Design the box for the hot plate's regulator. It hangs on a stand, in rain. Sizes are in mm from the middle of its back, x right, y up.

- Stand: two M6 threads at (±55, 37).
- Regulator board: x -50 to 72, y -46 to 22, on four standoffs for 4.2 holes at x -44 and 66, y -40 and 16. It goes in from the front.
- Triac bar, giving off 17 W: lies on the back, held by M4 screws from behind at (±35, -5).
- Earth studs M4 at (-64, -34) and (28, 38).
- Mains cable: M16 gland in the left wall, at y 0, 34 in front of the back.
- Cover: 185 wide, its inner face 58.5 in front of the back, with skirts 106 apart above and below. Its M3 screws sit at (±82, ±40), and its gasket is squeezed to 2.

150 a year.

This is a tray of 1.5 mm DC01 sheet, laser cut, bent and powder coated. At 150 a year that needs no tool, and the steel back carries the triacs' heat away and can be earthed.

It measures 185 x 103 mm, which leaves 1.5 mm inside each of the cover's skirts. The walls end 56.5 mm in front of the back, so the gasket has its 2 mm.

The two side walls turn inward in lips 17.75 mm wide. They hold the clinch nuts for the cover's screws and give the gasket a broad seat. The right lip still ends 2.75 mm short of the board, which can therefore go in from the front. The lips are bent first, then the long walls, then the side walls between them.

The bend reliefs leave a small opening at each rear corner. The two lower ones stay open as drains. Sealant closes the upper ones and the corner seams.

CAD program (OpenSCAD, mm):

```openscad
// Thermostat box. A tray with a lip on each side wall. The lower bend reliefs drain it; sealant closes the upper ones and the corner seams, and isn't drawn

$fn = 96;

eps = 0.01;
BOX_W = 185;
BOX_H = 103;
BOX_D = 60;
BOX_T = 1.5;
BOX_GAP = 2;
BOX_LIP = 17;
BOX_RIM = BOX_D - BOX_T - BOX_GAP;
BOX_MOUNTS = [[-55, 37], [55, 37]];
BOX_SCREWS = [for (x = [-82, 82], y = [-40, 40]) [x, y]];
REGULATOR_POSTS = [for (x = [-44, 66], y = [-40, 16]) [x, y]];
CLINCH_D = 4.2;
TRIAC_Y = -5;
HEAT_BAR_SCREWS = [for (x = [-35, 35]) [x, TRIAC_Y]];
BOX_STUDS = [[-64, -34], [28, 38]];

x = (BOX_W - BOX_T) / 2;
relief = 2 * BOX_T + 0.5;


// A rectangle that stands on the x axis, with round corners.
module rounded(w, h, r) {
    translate([-w / 2, 0])
        offset(r) offset(delta = -r) square([w, h]);
}


// The section of a sheet BOX_T thick, bent to the inside radius BOX_T, with a gap in its top from the height z up.
module folded(w, h, gap, z) {
    difference() {
        rounded(w, h, 2 * BOX_T);
        translate([0, BOX_T]) rounded(w - 2 * BOX_T, h - 2 * BOX_T, BOX_T);
        translate([-gap / 2, z]) square([gap, h]);
    }
}


// Holes up from z = 0.
module drill(d, depth, points = [[0, 0]]) {
    for (p = points)
        translate([p[0], p[1], -eps]) cylinder(d = d, h = depth + 2 * eps);
}


module long_walls() {
    difference() {
        rotate([90, 0, 90])
            linear_extrude(BOX_W, center = true)
                folded(BOX_H, 2 * BOX_RIM, BOX_H + 2, BOX_RIM);
        for (side = [-1, 1])
            translate([side * BOX_W / 2, 0, 0])
                cube([2 * relief, BOX_H + 2 * eps, 2 * relief], center = true);
    }
}


module side_walls() {
    difference() {
        rotate([90, 0, 0])
            linear_extrude(BOX_H - 2 * (BOX_T + 0.2), center = true)
                folded(BOX_W, BOX_RIM, 2 * (x - BOX_LIP), BOX_RIM - 2 * BOX_T);
        for (side = [-1, 1])
            translate([0, side * BOX_H / 2, 0])
                cube([BOX_W + 2 * eps, 2 * relief, 2 * relief], center = true);
    }
}


difference() {
    union() {
        side_walls();
        long_walls();
    }
    drill(6.6, BOX_T, BOX_MOUNTS);
    drill(CLINCH_D, BOX_T, REGULATOR_POSTS);
    drill(4.5, BOX_T, HEAT_BAR_SCREWS);
    drill(4, BOX_T, BOX_STUDS);
    translate([0, 0, BOX_RIM - BOX_T]) drill(CLINCH_D, BOX_T, BOX_SCREWS);
    translate([-BOX_W / 2, 0, BOX_D / 2 + 4]) rotate([0, 90, 0]) drill(16.2, BOX_T);
}
```
